This part closes the oil tank in the top of a hand press's aluminium block, and 300 are needed a year. Measured forward from the gauge port's axis on one centre line, the tank's mouth, 36 mm wide, runs from 17 to 89 mm, with an O-ring of 2 mm cord round it in a groove 1.5 mm deep, centred 2.8 mm outside the mouth; a filler screw M10 x 0.75 goes in at 79 mm, and the gauge's union, 18 mm across and widening to 22 mm from 6.5 mm up, seals on the block itself. The block's top ends 19 mm behind the port, 95 mm in front and 30 mm to the right, a column stands 31.5 mm to the left, and a valve in the tank reaches to 2 mm below the top; the oil is not under pressure but must stay in when the press is carried, and electrolyte and ethanol wet the outside.

A flat plate does this job: it squeezes the 2 mm cord by 0.5 mm into its groove, and nothing hangs down onto the valve 2 mm below. I laser-cut it from 304, which stands electrolyte and ethanol, at 60 x 114 mm. That covers the block's top out to its edges and leaves 1.5 mm to the column.

The thickness is 3 mm. The countersinks for M4 screws are 9 mm across and 2.25 mm deep, so their heads sink in fully, and the filler's M10 x 0.75 thread gets four turns.

The gauge's union passes through a 20.5 mm hole with 1.25 mm to spare all round, so it tightens on the block and never on the cover. It has to come off before the cover does.

Four screws stand at the corners, 48 x 102 mm apart, outside the O-ring's groove. There are none along the long sides, so tightness there is to be tested.

CAD program (FreeCAD, mm):

```python
"""Tank cover. The origin is the middle of its underside, 38 mm in front of the gauge port's axis; Y points back, Z up."""

import FreeCAD as App
import Part
from FreeCAD import Vector

CLEARANCE = {4: 4.5, 5: 5.5, 6: 6.6, 8: 9, 10: 11, 14: 15}
GAUGE_Y = 38
PORT_M = 10
COVER_W = 60
COVER_L = 114
COVER_T = 3
COVER_CORNER = 2
UNION_HOLE_D = 20.5
COVER_SCREW_M = 4
COVER_SCREW_X = 24
COVER_SCREW_Y = 51
COVER_SCREWS = [(x, y) for x in (-COVER_SCREW_X, COVER_SCREW_X) for y in (-COVER_SCREW_Y, COVER_SCREW_Y)]
FILLER_Y = -41
COUNTERSINK_D = {4: 9, 5: 11.2}

cover = Part.makeBox(COVER_W, COVER_L, COVER_T, Vector(-COVER_W / 2, -COVER_L / 2, 0))
corners = [e for e in cover.Edges if e.BoundBox.ZLength > COVER_T / 2]
cover = cover.makeChamfer(COVER_CORNER, corners)

cover = cover.cut(Part.makeCylinder(PORT_M / 2, COVER_T, Vector(0, FILLER_Y, 0)))
cover = cover.cut(Part.makeCylinder(UNION_HOLE_D / 2, COVER_T, Vector(0, GAUGE_Y, 0)))

screw_r = CLEARANCE[COVER_SCREW_M] / 2
sink_r = COUNTERSINK_D[COVER_SCREW_M] / 2
sink_depth = sink_r - screw_r  # 90 degree countersink
for x, y in COVER_SCREWS:
    cover = cover.cut(Part.makeCylinder(screw_r, COVER_T, Vector(x, y, 0)))
    cover = cover.cut(Part.makeCone(screw_r, sink_r, sink_depth, Vector(x, y, COVER_T - sink_depth)))

result = cover
Part.show(result)
```
